Four screw heads in the front of a robot's ankle need hiding, yet a fitter must be able to reach them again.

- The lid closes a round, flat-floored recess 22 mm across in a cast leg.
- The recess is about 3.6 mm deep in the middle. The leg's surface falls away to both sides, so the rim is only about 3.0 mm deep there.
- The screw heads end 0.2 mm below the recess's floor.
- The lid should lie flush and stay in place while the robot walks. It carries no load.
- Dry indoor use; painted.
- Quantity: 400 a year.

A 22 mm disc at 400 a year does not repay a mould, so it is sintered in PA12 and painted.

It can't be relied on to hold by its own fit. A skirt 22.08 mm across would be a press of 0.08 mm in the 22 mm recess. Sintered PA12 strays by about 0.2 mm either way, so one lid would be 0.12 mm loose and fall out and the next 0.28 mm tight, before any paint. The skirt is 1.6 mm thick and reaches only 1.5 mm below the roof, so it hardly gives. It is therefore 21.6 mm across, with a small bevel at the bottom to start it, and three dabs of soft silicone on its side hold it. Even the largest lid, at 21.8 mm, leaves 0.2 mm for paint.

A fitter must get it out again, but its rim lies below the leg's surface, with nothing to grip. So there is a 2.5 mm hole through the roof. An M3 x 12 screw turned into that hole cuts its own thread, bears on the floor between the four heads and lifts the lid. The hole lies 3 mm above the middle, which shows the fitter which way up the lid goes.

The leg's front is a shallow ridge: it falls away by 3 degrees to both sides, and by about 1 degree toward the foot. A round top can't follow that. With a flat centre 18 mm across and 3.3 mm above the floor, it would stand about 0.2 mm proud at the sides, where the leg's surface is only about 3.1 mm above the floor. With its rim 2.5 mm high, it would lie about 1 mm low above and below. So the top has the leg's own slopes and lies about 0.3 mm under it: 3.25 mm above the floor in the middle, and about 2.7 mm at the rim on both sides. The lid goes in one way up. The roof is 1.2 to 1.9 mm thick, enough for a cover that carries nothing.

The model, in OpenSCAD:

```openscad
// Ankle lid.

$fn = 96;

ankle_lid_d = 22;  // the recess: across
ankle_lid_top = 3.25;

// How the leg's front falls away.
aside = tan(3);
down = 1;  // degrees

// The space under the leg's front; top: its height in the middle.
module under_front(top) {
    translate([0, 15, top + 15 * tan(down)])
        rotate([90 + down, 0, 0])
            linear_extrude(height = 30)
                polygon([[-15, -10], [15, -10], [15, -15 * aside], [0, 0], [-15, -15 * aside]]);
}

// A round lid, held by silicone in a recess of that diameter; z = 0 is the recess's floor, y is up the leg. top: its height in the middle.
module ankle_lid(d, top) {
    r = d / 2 - 0.2;
    difference() {
        intersection() {
            rotate_extrude()
                polygon([[r - 1.6, 0], [r - 0.4, 0], [r, 0.5], [r, 5], [0, 5], [0, 1.5], [r - 1.6, 1.5]]);
            under_front(top);
        }
        // an M3 screw lifts the lid by it; it lies toward the top
        translate([0, 3, -1])
            cylinder(r = 1.25, h = 7);
    }
}

ankle_lid(ankle_lid_d, ankle_lid_top);
```
